One link joins a robot's shoulder to its elbow. Datum: shoulder axis along y; z toward the elbow, x rearward, mm; angles from x toward z.

- Reducers at z = 0 and z = 1,075: output face y = −95, pilot 140. Each has nine M16 on a 172 circle and 21 M10 on a 226 circle, in three groups, about 20°, 140°, 260° and 90°, 210°, 330°. Their cases, 282 across, reach y = −89.
- Balancer bearing, 68 × 38, at x = 235, z = 0, y = −50, pulling 25.6 kN.
- Peak torque: shoulder 12.5 kN·m, elbow 9.75.
- The shoulder's fixed stop, radius 190 to 232, y above −3, 27° wide at 42° with the arm upright, must end travel just past 76° forward and 60° back. The elbow's, radius 168 to 212, y above −23, 16° wide, swings 312° about 116°, and meets the arm's dog on buffers 40 × 30 × 25 thick, one on each flank, each held by two M6 screws 22 apart.
- Two 20 mm cable bundles pass from the outer face into the elbow's hollow axis.
- Yearly need: 1,000.

Stiffness matters more than strength here. I chose a closed box, 180 mm deep and about 250 wide at its narrowest, with walls of about 12 mm. The balancer's 25.6 kN, 235 mm behind the shoulder axis, can add 6.0 kN·m to the reducer's 12.5; at 18.5 kN·m the box sees less than 30 MPa.

Ductile iron, sand cast round a core, gives the box, both heads, the balancer's eye and the stop dogs in one piece. Three 90 mm holes in the inner face let the core out.

Each head is 320 mm across, with a 290 mm cup that clears the reducer's case by 4 mm all round. The screws pass through pillars 87 mm long from pockets in the outer face, so they stretch enough to keep their preload. Both reducer seats face the same way and can be bored in one set-up, which keeps the axes parallel.

The metal under the two stop dogs that stand on the shank is left solid, because a hollow wall would take the blow in bending. A 79 × 43 mm window in the elbow head's rim lets both bundles in side by side.

CAD program (CadQuery, mm):

```python
"""Lower arm."""

from math import asin, cos, degrees, radians, sin, sqrt, tan
import cadquery as cq

Y = cq.Vector(0, 1, 0)

# machined holes: kind (seat, sink, drill, tap or mouth), points, out, d, depth
# clamps: width, height, length, rows
# lugs: inner, outer, angle, half; part of a ring; the half angle takes in its buffers


def polar(r, angle, about=(0, 0)):
    return about[0] + r * cos(radians(angle)), about[1] + r * sin(radians(angle))


def tooling(points, out, depth):
    """Holes by which a casting is screwed to the machine's table"""
    return "drill", points, out, 6.6, depth


def deburred(cut):
    """The holes, and the chamfer that breaks the edge of their mouths."""
    _, points, out, d, _ = cut
    return [cut, ("mouth", points, out, d, EDGE_BREAK)]


def on_y(y, spots=((0, 0),)):
    return [(a, y, b) for a, b in spots]


LOWER_ARM = 1075
LEAN = 49
J2_RANGE = (-76 - LEAN, 60 - LEAN)
GRIP = 0.04  # on the diameter of a press fit; the balancer's bearing takes half of it
LEAD_IN = EDGE_BREAK = 0.5  # on seats, and on the cut edges that a hand meets
PITCH = {3: 0.5, 4: 0.7, 5: 0.8, 6: 1, 8: 1.25, 10: 1.5, 12: 1.75, 16: 2, 20: 2.5, 24: 3}
TAP_DRILL = {3: 2.5, 4: 3.3, 5: 4.2, 6: 5, 8: 6.8, 10: 8.5, 12: 10.2, 16: 14, 20: 17.5, 24: 21}
CLEAR = {3: 3.4, 4: 4.5, 5: 5.5, 6: 6.6, 8: 9, 10: 11, 12: 13.5, 16: 17.5, 20: 22}
CAP_HEAD = {3: (5.5, 2.5), 4: (7, 3), 5: (8.5, 4), 6: (10, 5), 8: (13, 6), 10: (16, 8), 12: (18, 10), 16: (24, 14), 20: (30, 17)}  # ISO 4762: head, key
BEARINGS = {"NNF5008": (40, 68, 38)}  # ISO 15
OVERTRAVEL = 1  # the stops meet one degree past the range
BUFFER = (40, 30, 25)
BUFFER_SCREWS = (-11, 11)
J2_LUG = (190, 232, 42, 13.5)  # on the turret
J2_DOGS = [(*J2_LUG[:2], J2_LUG[2] + LEAN + end + side * (J2_LUG[3] + OVERTRAVEL + 7), 7) for end, side in zip(J2_RANGE, (-1, 1))]
J3_DOG = (168, 212, 296, 15)  # on the lower arm


def buffer_threads(lug, axis):
    """The threads for the buffers on both flanks of a lug; the given point is on the joint's axis."""
    inner, outer, angle, half = lug
    middle = sqrt(((inner + outer) / 2) ** 2 - BUFFER[2] ** 2)
    cuts = []
    for side in (-1, 1):
        outward, onward = [cq.Vector(*p) for p in on_y(0, [polar(1, angle + side * turn) for turn in (half, half + 90)])]
        seat = cq.Vector(*axis) + outward * middle - onward * BUFFER[2]
        cuts.append(("tap", [seat + outward * a for a in BUFFER_SCREWS], onward, 6, 13))
    return cuts


CARRIER_PILOT = 140
PILOT_HEIGHT = 6
STRAP = (30, 27, 26, (0,))
LOWER_CLAMP = (32, 27, 48, (-14, 14))
UPPER_CLAMP = (42, 20, 60, (-20, 20))
CLAMP_HOLE = 19
STRAP_TAB = 36


def clamp_screws(clamp, about=(0, 0)):
    width, _, _, rows = clamp
    return [(about[0] + side * (width / 2 + CLAMP_HOLE), about[1] + row) for side in (-1, 1) for row in [*rows, *[-side * STRAP_TAB] * (clamp is STRAP)]]


BALANCER_Y = -50  # so that the clevis passes the J2 stop
J2_DOG_TIP = 29
J3_DOG_TIP = 8
J3_LUG_TIP = -23
ARM_IN, ARM_OUT, ARM_PARTING, ARM_R, ARM_WALL = -25, -205, -50, 160, 12
ARM_FRONT = [(-147, LOWER_ARM / 2)]
ARM_BACK = [(116, 284), (104, 520), (106, 760)]
ARM_SECTIONS = [(ARM_IN, 5.5), (ARM_IN - 5, 0.5), (ARM_PARTING, 0), (ARM_OUT + 6, 3), (ARM_OUT, 9)]  # y, inset: draft and edge breaks
CUP_R, CUP_FLOOR, ARM_SEAT, POCKET_FLOOR = 145, -168, -95, -184
PILLAR, POCKET, SPOKE, HUB_RECESS = (67, 124), (48, 128), 26, (36, 18)
BOLT_GROUPS = {0: (140, 260, 20), LOWER_ARM: (90, 210, 330)}


def output_screws(groups, about=(0, 0)):
    """Three groups of three M16 and seven M10 on a main reducer's carrier."""
    return {16: [polar(86, g + 20 * k, about) for g in groups for k in (-1, 0, 1)],
            10: [polar(113, g + 10 * k, about) for g in groups for k in range(-3, 4)]}


CRANK, LUG_R, LUG_HALF = 235, 48, 18.5  # the balancer's pin behind J2
DOG_ROOT = (150, 20)  # radius and half angle at which the outer J2 dog grows from the arm's head
GATE_PAD = (70, 17.5)  # what is left of the gate, under J2
CORE_HOLES, CORE_HOLE_D = [(-20, 300), (-20, 540), (-20, 780)], 90
CABLE_WINDOW_ANGLE, CABLE_WINDOW_Y, CABLE_WINDOW = 30, -146, (79, 43, 15.5)
WINDOW_WAY = cq.Vector(*on_y(0, [polar(1, CABLE_WINDOW_ANGLE)])[0])
ARM_PADS, ARM_PAD = [(x, z) for z in (193, 724, 900) for x in (-74, 74)], (66, 32, 6)
LOWER_CLAMP_AT, STRAP_AT, UPPER_CLAMP_AT, GUARD_AT = (-8, 185), (-36, 328), (0, 807), (-56, 477)
GUARD_SCREWS = [(x, z) for x in (-57, 57) for z in (-78, 0, 78)]
SADDLES = [polar(r, CABLE_WINDOW_ANGLE, (0, LOWER_ARM)) for r in (96, 132)]
ARM_TOOLING = [tooling(on_y(ARM_OUT, [STRAP_AT, (-40, 530), (-5, 530), UPPER_CLAMP_AT]), -Y, ARM_WALL + 1)]
ARM_CUTS = [
    *[("seat", on_y(ARM_SEAT, [(0, z)]), Y, CARRIER_PILOT, PILOT_HEIGHT + 2) for z in BOLT_GROUPS],
    *[cut for z, groups in BOLT_GROUPS.items() for size, spots in output_screws(groups, (0, z)).items() for cut in (
        ("sink", on_y(POCKET_FLOOR, spots), -Y, CAP_HEAD[size][0] + 2, 2),
        ("drill", on_y(POCKET_FLOOR + 2, spots), -Y, CLEAR[size], ARM_SEAT - POCKET_FLOOR))],
    ("seat", on_y(BALANCER_Y + LUG_HALF, [(CRANK, 0)]), Y, BEARINGS["NNF5008"][1] - GRIP / 2, 2 * LUG_HALF + 1),
    *buffer_threads(J3_DOG, (0, (J3_DOG_TIP + J3_LUG_TIP) / 2, LOWER_ARM)),
    ("tap", on_y(ARM_OUT, SADDLES), -Y, 5, 11),
    *deburred(("tap", on_y(ARM_OUT - ARM_PAD[2], [(x, z + dz) for x, z in ARM_PADS for dz in (-17, 17)]), -Y, 12, 22)),
    ("tap", on_y(ARM_OUT, [*clamp_screws(LOWER_CLAMP, LOWER_CLAMP_AT), *clamp_screws(STRAP, STRAP_AT), *clamp_screws(UPPER_CLAMP, UPPER_CLAMP_AT),
                           *[(GUARD_AT[0] + a, GUARD_AT[1] + b) for a, b in GUARD_SCREWS]]), -Y, 6, 15),
]


def at_y(y, about=(0, 0)):
    """A workplane that looks towards -Y, with x and z as its axes."""
    return cq.Workplane("XZ", origin=(about[0], y, about[1]))


def lug_pad(lug, start, end, about=(0, 0), setback=0):
    """Part of a ring with radial flanks, which are set back where it carries buffers."""
    inner, outer, angle, half = lug
    inner_half, outer_half = (half - degrees(asin(setback / r)) for r in (inner, outer))
    return (
        at_y(start, about)
        .moveTo(*polar(outer, angle - outer_half))
        .threePointArc(polar(outer, angle), polar(outer, angle + outer_half))
        .lineTo(*polar(inner, angle + inner_half))
        .threePointArc(polar(inner, angle), polar(inner, angle - inner_half))
        .close()
        .extrude(start - end)
    )


def sectors(radii, groups, spoke, radius, start, end, about=(0, 0)):
    """A ring parted by spokes of even width, with round corners."""
    ring = cq.Workplane("XZ")
    for angle in groups:
        ring.add(lug_pad((*radii, angle, 60), start, end, about, spoke / 2).edges("|Y").fillet(radius))
    return ring


def hole_section(kind, d, depth):
    r = d / 2
    deep = depth + (2 * PITCH[d] if kind == "tap" else 0)  # how deep the drill's full diameter goes
    if kind == "sink":
        return [(0, -deep), (r, -deep), (r, 0), (0, 0)]
    if kind == "mouth":
        return [(0, -2 * deep), (r - deep, -2 * deep), (r + deep, 0), (0, 0)]
    if kind == "seat":
        return [(0, -deep), (r, -deep), (r, -LEAD_IN), (r + LEAD_IN, 0), (0, 0)]
    if kind == "drill":
        return [(0, -deep - r * tan(radians(31))), (r, -deep), (r, 0), (0, 0)]
    core = TAP_DRILL[d] / 2
    return [(0, -deep - core * tan(radians(20))), (core, -deep), (core, -depth), (r, -depth), (r, 0), (0, 0)]


def machine(part, cuts):
    """Bores, drills and taps the piece."""
    tools = []
    for kind, points, out, d, depth in cuts:
        tool = cq.Workplane("XZ").polyline(hole_section(kind, d, depth)).close().revolve(360, (0, 0, 0), (0, 1, 0)).val()
        tools += [tool.moved(cq.Location(cq.Plane(cq.Vector(point), None, out))) for point in points]
    return part.newObject([part.val().cut(*tools).clean()])


def arm_outline(y, inset):
    r, head = ARM_R - inset, (0, LOWER_ARM)
    return (
        at_y(y)
        .moveTo(*polar(r, 177))
        .threePointArc((0, -r), polar(r, 13))
        .spline([*[(x - inset, z) for x, z in ARM_BACK], polar(r, -17, head)], tangents=[polar(1, 103), polar(1, 73)], includeCurrent=True)
        .threePointArc((0, LOWER_ARM + r), polar(r, 183, head))
        .spline([*[(x + inset, z) for x, z in ARM_FRONT], polar(r, 177)], tangents=[polar(1, 273), polar(1, 267)], includeCurrent=True)
        .close()
    )


def arm_skin():
    skin = cq.Workplane(obj=cq.Solid.makeLoft([arm_outline(y, inset).val() for y, inset in ARM_SECTIONS], True))
    length, width, rise = ARM_PAD
    for spot in ARM_PADS:
        skin = skin.union(
            at_y(ARM_OUT, spot)
            .slot2D(length + 4, width + 4, 90)
            .workplane(offset=rise)
            .slot2D(length, width, 90)
            .loft()
        )
    return skin


def balancer_lug():
    pin = (CRANK, 0)
    return (
        at_y(BALANCER_Y - LUG_HALF)
        .moveTo(130, -70)
        .lineTo(*polar(LUG_R, -75, pin))
        .threePointArc(polar(LUG_R, 0, pin), polar(LUG_R, 75, pin))
        .lineTo(130, 70)
        .close()
        .extrude(-2 * LUG_HALF)
    )


def dog_root(dog):
    r, root_half = DOG_ROOT
    _, outer, angle, half = dog
    start = BALANCER_Y - LUG_HALF
    return (
        at_y(start)
        .moveTo(*polar(r, angle - root_half))
        .lineTo(*polar(outer, angle - half))
        .threePointArc(polar(outer, angle), polar(outer, angle + half))
        .lineTo(*polar(r, angle + root_half))
        .close()
        .extrude(start - ARM_IN)
    )


def shank_core():
    heads = [(0, z) for z in BOLT_GROUPS]
    start, end = ARM_OUT + ARM_WALL, ARM_IN - ARM_WALL
    core = arm_outline(start, ARM_WALL + 2).extrude(start - end)
    core = core.cut(at_y(start).pushPoints(heads).circle(CUP_R + ARM_WALL).extrude(start - end))
    for head, (_, outer, angle, _) in zip(heads, (J2_DOGS[1], J3_DOG)):
        core = core.cut(lug_pad((CUP_R, outer + 4, angle + 20, 30), start, end, head))
    return core


def cable_window():
    width, height, radius = CABLE_WINDOW
    origin = cq.Vector(0, CABLE_WINDOW_Y, LOWER_ARM) + WINDOW_WAY * 130
    return (
        cq.Workplane(cq.Plane(origin, WINDOW_WAY.cross(Y), WINDOW_WAY))
        .placeSketch(cq.Sketch().rect(width, height).vertices().fillet(radius))
        .extrude(40)
    )


def arm_casting():
    part = arm_skin()
    # lugs for the balancer's pin and for the stops
    part = part.union(balancer_lug()).union(dog_root(J2_DOGS[0]))
    for dog in J2_DOGS:
        part = part.union(lug_pad(dog, ARM_IN - 5, J2_DOG_TIP))
    part = part.union(lug_pad(J3_DOG, ARM_IN - 5, J3_DOG_TIP, (0, LOWER_ARM), BUFFER[2]))
    # the hollow shank, left solid under the dogs, and its core holes
    part = part.cut(shank_core())
    part = part.cut(at_y(ARM_IN).pushPoints(CORE_HOLES).circle(CORE_HOLE_D / 2).extrude(ARM_WALL))
    for z, groups in BOLT_GROUPS.items():
        head = (0, z)
        part = part.cut(at_y(ARM_IN, head).circle(CUP_R).extrude(ARM_IN - CUP_FLOOR))
        part = part.union(sectors(PILLAR, groups, 68, 8, CUP_FLOOR, ARM_SEAT, head))
        part = part.union(at_y(ARM_SEAT - 8, head).polarArray(134, groups[0], 360, 3).rect(32, 20).extrude(ARM_SEAT - 8 - CUP_FLOOR))
        part = part.cut(sectors(POCKET, groups, SPOKE, 8, ARM_OUT, POCKET_FLOOR, head))
        part = part.cut(at_y(ARM_OUT, head).circle(HUB_RECESS[0]).extrude(-HUB_RECESS[1]))
    return part.cut(cable_window())


part = arm_casting()
part = part.union(cq.Workplane("XY", origin=(0, ARM_PARTING, -1 - ARM_R)).rect(*GATE_PAD).extrude(7))
part = part.faces("<Y").edges().chamfer(EDGE_BREAK)
result = machine(part, ARM_TOOLING + ARM_CUTS)
```
